A landing leg hangs from a drone's 25 mm arm tube by a two-piece clamp, and this is the upper piece. Taking the tube's axis as datum, the lower piece is 38 mm long and 44 mm wide, ends 0.2 mm below the axis, and has M3 threads 13 mm either way along the tube and 16.5 mm either side of it. A 5 mm steel pin, 40 mm long, crosses the tube on its axis and stands out 7.5 mm on each side. A hard landing tips the clamp and presses the tube up into one half of this piece's length with 1.7 kN; a sideways scrape of the foot lifts one end of the pin with 430 N. Sun and rain reach it, and 160 are needed a year.

At 160 a year a mould does not pay, so I print this piece in PA12 powder. It matches the lower piece at 38 × 44 mm and starts 0.2 mm above the axis. The 0.4 mm gap between the two lets the screws close on the tube.

Over the tube 3.5 mm of nylon remains. With 1.7 kN on half the length, the direct tension there is 850 / (3.5 × 19) = 13 MPa. PA12 breaks at about 45 MPa, but bending comes on top, so the clamp needs a drop test.

The screw heads sit in 6.2 mm pockets, 6.5 mm above the axis, which keeps the screws short. Half of the pin's seat is cut into the underside, so a lifted pin end bears on 7.5 mm of nylon: 430 / (5 × 7.5) = 11 MPa. The seat stops 1.5 mm short of each side face, which shuts the pin in.

The model, in FreeCAD:

```python
"""Leg clamp cap."""

import FreeCAD as App
import Part
from FreeCAD import Vector


def grid(xs, ys):
    return [(x, y) for x in xs for y in ys]


def both(size):
    return (size, -size)


M3_CLEAR = 3.4
M3_HEAD_ROOM = 6.2
LEG_CLAMP_L = 38
LEG_CLAMP_W = 44
LEG_CLAMP_H = 16
LEG_PIN_D = 5  # a steel pin across the arm's neutral axis: a side load on the foot cannot turn the clamp
LEG_PIN_L = 40
ARM_D = 25
SPLIT = 0.2  # half the gap of a printed clamp
EAR_TOP = 6.5  # seat of its screws
EAR_Y = 16.5  # their offset from the tube
LEG_CLAMP_SCREWS = grid(both(13), both(EAR_Y))


def rod(d, start, end):
    axis = end - start
    return Part.makeCylinder(d / 2, axis.Length, start, axis)


def panel(length, width, height, radius, z):
    box = Part.makeBox(length, width, height, Vector(-length / 2, -width / 2, z))
    corners = [e for e in box.Edges if abs(e.CenterOfMass.z - (z + height / 2)) < 1e-4]
    return box.makeFillet(radius, corners)


def leg_pin_seat():
    """Blind at both ends, so that the pin is shut in."""
    reach = LEG_PIN_L / 2 + 0.5
    return rod(LEG_PIN_D, Vector(0, -reach, 0), Vector(0, reach, 0))


cap = panel(LEG_CLAMP_L, LEG_CLAMP_W, LEG_CLAMP_H - SPLIT, 3, SPLIT)
cap = cap.makeFillet(0.8, [e for e in cap.Edges if abs(e.CenterOfMass.z - LEG_CLAMP_H) < 1e-4])
cap = cap.cut(rod(ARM_D, Vector(-LEG_CLAMP_L, 0, 0), Vector(LEG_CLAMP_L, 0, 0)))
for x, y in LEG_CLAMP_SCREWS:
    cap = cap.cut(rod(M3_CLEAR, Vector(x, y, 0), Vector(x, y, EAR_TOP)))
    cap = cap.cut(rod(M3_HEAD_ROOM, Vector(x, y, EAR_TOP), Vector(x, y, LEG_CLAMP_H)))
cap = cap.cut(leg_pin_seat())

result = cap
Part.show(result)
```
